Two identical links run along the upper arm of a desktop robot, one driving the forearm and one helping to keep the tool level. Each joins two pivots exactly as far apart as shoulder and elbow, 135 mm, and turns at both ends on a flanged ball bearing of 5 × 13 × 4 mm with a 15 mm flange 1 mm thick. When a student blocks the tool, a link is pushed or pulled with up to 300 N along its line. That makes 800 a year, for use in dry rooms.

Push decides the section, since a slim link buckles long before it tears. A strip of 6061, 8 mm wide and 3 mm thick, gives way at π² × 69,000 × 18 / 135² = 670 N, over twice the load. At 2 mm thickness it would be 200 N, too little.

The outline is laser-cut from sheet, and both bearing seats are then bored to 12.99 mm, because their distance must match the arm's and the bearings are pressed in. The eyes have an 8.5 mm radius: that backs the whole 15 mm flange and leaves 2 mm of wall round the seat. Two walls of 2 × 3 mm carry 300 N at 25 MPa.

Radii of 6 mm blend the eyes into the strip, and a 0.3 mm chamfer leads each bearing in.

CAD program (build123d, mm):

```python
"""Upright rod."""

from build123d import *

UPPER_ARM = 135
PLATE = 3  # sheet thickness
EDGE = 0.3  # edge break and lead-in
F695 = (5, 13, 4, 15, 1)
PRESS = 0.01  # a seat is this much under its bearing, which goes in to its flange with retaining compound
ROD_WIDTH, ROD_EYE, ROD_BLEND = 8, 8.5, 6


def seat_for(bearing_size):
    return bearing_size[1] - PRESS


def rounds(part, diameter):
    """The circular edges of one diameter."""
    return part.edges().filter_by(GeomType.CIRCLE).filter_by(lambda edge: abs(edge.radius - diameter / 2) < 1e-4)


def rod_outline(length):
    with BuildSketch(mode=Mode.PRIVATE) as outline:
        Rectangle(length, ROD_WIDTH, align=(Align.MIN, Align.CENTER))
        with Locations((0, 0), (length, 0)):
            Circle(ROD_EYE)
        fillet(outline.vertices().filter_by(lambda v: abs(abs(v.Y) - ROD_WIDTH / 2) < 1e-4), ROD_BLEND)
    return outline.sketch


length = UPPER_ARM

outline = rod_outline(length)
with BuildPart() as bar:
    extrude(outline, amount=PLATE)
    with Locations((0, 0), (length, 0)):
        Hole(seat_for(F695) / 2)
    chamfer(rounds(bar, seat_for(F695)), EDGE)

result = bar.part
```
